Three identical gears stand in a row in a toy robot's gearbox, each a wheel and a pinion in one. Each steps the speed down 32 : 9. That makes 90,000 a year.

Datum: the wheel's free end face; mm.
- Each turns on a fixed steel pin, 2.0 diameter. Pins are 10.25 apart.
- The driving pinion has 9 teeth, module 0.5, 20°, shift +0.4, and covers at least 0 to 2.5, end play included.
- The driven wheel has 32 teeth, shift -0.4, and starts at 3. It is 2 wide in the first two places and 4 wide in the last.
- End play is 0.7 in all. Overall length is fixed at 7.5 by the spacers.
- Neighbouring pins carry spacers 3 across, which the wheel must clear.
- Speeds run from 1,600 rpm at the first gear to 127 at the last. A stall puts 16 N on the last pinion's teeth.
- Greased once, at assembly.

One gear has to suit three places, so the last and hardest one sets its sizes.

The pinion is 5.5 mm long. That covers the 4 mm wheel of the last stage with the gear's end play, and the narrower wheels as well. At a stall the tooth stress is about 16/(4 × 0.5 × 0.3) = 27 MPa, with 0.3 as the form factor. Moulded acetal stands that, and runs on a greased steel pin without a bush.

The wheel is 2 mm wide with 32 teeth and a shift of -0.4; the 9-tooth pinion has +0.4, against undercut. Equal and opposite shifts keep the 10.25 mm centres. The teeth are thinned to leave 0.1 mm of backlash for moulding error.

The wheel's tip radius of 8.3 mm clears the next pin's spacer by nearly 0.5 mm. The bore is 2.1 mm, which leaves 0.77 mm under the pinion's tooth roots.

The part in build123d (millimetres):

```python
"""Compound gear."""

import math
from build123d import *

DRAFT, LEAD_IN = 0.6, 0.3
MODULE, PINION_Z, WHEEL_Z, SHIFT = 0.5, 9, 32, 0.4
THINNING = {PINION_Z: 0.03, WHEEL_Z: 0.07}  # 0.1 of backlash in each mesh
WHEEL_W = 2
PINION_W = 5.5
PIN_D = 2
GEAR_RUN = 0.1
UP = (Align.CENTER, Align.CENTER, Align.MIN)


def polar(origin, length, angle):
    return (origin[0] + length * math.cos(math.radians(angle)), origin[1] + length * math.sin(math.radians(angle)))


def post(d, start, end, at=(0, 0), draft=DRAFT):
    """A round boss or core pin, d across at its root (start), narrowing toward its end."""
    tip = d / 2 - abs(end - start) * math.tan(math.radians(draft))
    with BuildPart() as cone:
        with Locations((*at, min(start, end))):
            if draft:
                Cone(*((d / 2, tip) if end > start else (tip, d / 2)), abs(end - start), align=UP)
            else:
                Cylinder(d / 2, abs(end - start), align=UP)
    return cone.part


def bore(d, mouth, floor, at=(0, 0), draft=0):
    """A cored hole with a lead-in at its mouth."""
    with BuildPart() as hole:
        add(post(d, mouth, floor, at, draft))
        add(post(d + 2 * LEAD_IN, mouth, mouth + math.copysign(2 * LEAD_IN, floor - mouth), at, draft=45))
    return hole.part


def gear_outline(teeth, shift, turn=0.0):
    """Involute teeth, 20 degrees, with a tooth on +x before the turn."""
    pressure, pitch_r = math.radians(20), MODULE * teeth / 2
    base_r, root_r, tip_r = pitch_r * math.cos(pressure), pitch_r - MODULE * (1.25 - shift), pitch_r + MODULE * (0.95 + shift)
    involute = lambda r: math.tan(math.acos(min(base_r / r, 1))) - math.acos(min(base_r / r, 1))
    at_pitch = (MODULE * (math.pi / 2 + 2 * shift * math.tan(pressure)) - THINNING[teeth]) / (2 * pitch_r)
    half = lambda r: math.degrees(at_pitch + involute(pitch_r) - involute(r))
    start = max(base_r, root_r)
    radii = [start, (start + tip_r) / 2, tip_r]
    with BuildSketch() as outline:
        with BuildLine():
            for k in range(teeth):
                mid, pitch = turn + 360 * k / teeth, 360 / teeth
                for hand in (-1, 1):
                    ThreePointArc(*[polar((0, 0), r, mid + hand * half(r)) for r in radii])
                    if start > root_r:
                        Line(*[polar((0, 0), r, mid + hand * half(start)) for r in (root_r, start)])
                Line(*[polar((0, 0), tip_r, mid + hand * half(tip_r)) for hand in (-1, 1)])
                Line(polar((0, 0), root_r, mid + half(start)), polar((0, 0), root_r, mid + pitch - half(start)))
        make_face()
    return outline.sketch


with BuildPart() as gear:
    extrude(gear_outline(WHEEL_Z, -SHIFT, 180 / WHEEL_Z), WHEEL_W)
    extrude(gear_outline(PINION_Z, SHIFT), WHEEL_W + PINION_W)
    add(bore(PIN_D + GEAR_RUN, WHEEL_W + PINION_W, 0), mode=Mode.SUBTRACT)

result = gear.part
```
